- The plate closes the cable bay at the rear of a robot's base and carries all its connections. Datum: its centre, seen from outside; x left, y down; mm.
- Base: opening 320 x 190; seat 376 wide, reaching 120 up. M6 threads at (±172, ±60) and (±90, ±107).
- Two power sockets at x 75 and 135: bodies 34 x 110, M4 screws on 32 x 130.
- Data socket, M20, at (-22, -10).
- Inside: a circuit board on six M3 spacers, at x -86 ±43, y ±70, and two at y 0. A sealed box over it, centred at x -71, with twelve M4 screws from behind, at (±78.5, ±78), (±78.5, ±26) and (±26, ±87.5) from the box's centre.
- Inside: a cable post on two M8 bolts at (33, -45) and (33, 15); two M8 earth bolts at (27, 82) and (87, 82).
- Load: plugging by hand. 600 a year.

All of this is one flat sheet with holes, so it is cut by laser from 3 mm S235. The outline, the socket windows and the larger holes come from the laser; small holes and threads follow in a drilling jig.

The plate measures 374 x 238 mm and overlaps the bay's opening by 27 mm at the sides and 24 mm above and below. The eight M6 screws stand in that border.

Power sockets, spacers and box screw straight into the plate. An M4 thread has about four turns in 3 mm, enough for these light parts, and they need no nuts behind. The threads run right through, though, and those of the spacers open into the sealed box, so spacers and box screws go in with thread lock, which seals them. The post and the earth bolts carry more, so they get 9 mm clearance holes, with nuts inside.

The socket windows are 36 x 113 mm, a little larger than the bodies, with 24 mm of steel between them. Steel also lets the cable screens be earthed through the plate, if the paint is left off where they make contact. The protective earth needs bare metal too: with paint under the earth bolts' lugs or on the border, the base may stay unearthed. Before painting, the inner face is therefore masked all along the border, 20 mm across round the earth bolts, under the post's whole foot, 38 x 110 mm centred at (34, -15), and 8 mm across round the six spacers, which earth the screens that end on the board. The base's designer is asked to keep the seat bare behind the border, 374 x 238 mm over all, and the post's designer to keep its foot bare. Bare steel rusts, so the border, the lugs and the post's foot get a film of contact grease at fitting.

CAD program (CadQuery, mm):

```python
"""Connector plate."""

import cadquery as cq

CLEAR = {6: 6.6, 8: 9}


def four(x, y):
    return [(x, y), (-x, y), (-x, -y), (x, -y)]


POST_SCREWS = [(0, -30), (0, 30)]
BAY_SCREWS = four(172, 60) + four(90, 107)
PANEL, PANEL_THICK = (374, 238, 8), 3  # the connector module
BOARD_X = -86
BOARD_SCREWS = four(43, 70) + [(43, 0), (-43, 0)]
POST_SPOT, DATA_SOCKET = (33, -15), (-22, -10)  # the screens' post stands between the motor cables' ends and the board's box
MOTOR_SOCKETS = [(75, 0), (135, 0)]
EARTHS = [(x - 48, 82) for x, _ in MOTOR_SOCKETS]
BOX_X = -71
BOX_SCREWS = four(78.5, 78) + four(78.5, 26) + four(26, 87.5)
SOCKET_SCREWS = four(16, 65)  # size 24B bulkhead housing
PANEL_WINDOW = (36, 113, 3)
# The inner face (z = 0) stays free of paint along the border, under the post's foot (38 x 110 about (34, -15)), 20 across round the earth bolts and 8 across round the spacers.
# Spacers and box screws go in with thread lock, which seals their through threads.
PANEL_HOLES = {
    "bay screws": (BAY_SCREWS, CLEAR[6]),
    "data socket": ([DATA_SOCKET], 20.4),
    "board spacers": ([(BOARD_X + x, y) for x, y in BOARD_SCREWS], 3),
    "socket screws": ([(x + u, y + v) for x, y in MOTOR_SOCKETS for u, v in SOCKET_SCREWS], 4),
    "box screws": ([(BOX_X + x, y) for x, y in BOX_SCREWS], 4),
    "post and earth screws": ([(POST_SPOT[0], POST_SPOT[1] + v) for _, v in POST_SCREWS] + EARTHS, CLEAR[8]),
}

length, width, radius = PANEL
part = (
    cq.Workplane("XY")
    .box(length, width, PANEL_THICK, centered=(True, True, False))
    .edges("|Z")
    .fillet(radius)
)

length, width, radius = PANEL_WINDOW
windows = (
    cq.Workplane("XY")
    .pushPoints(MOTOR_SOCKETS)
    .rect(length, width)
    .extrude(PANEL_THICK)
    .edges("|Z")
    .fillet(radius)
)
part = part.cut(windows)

for spots, d in PANEL_HOLES.values():
    part = part.faces(">Z").workplane(origin=(0, 0, PANEL_THICK)).pushPoints(spots).hole(d)

result = part
```
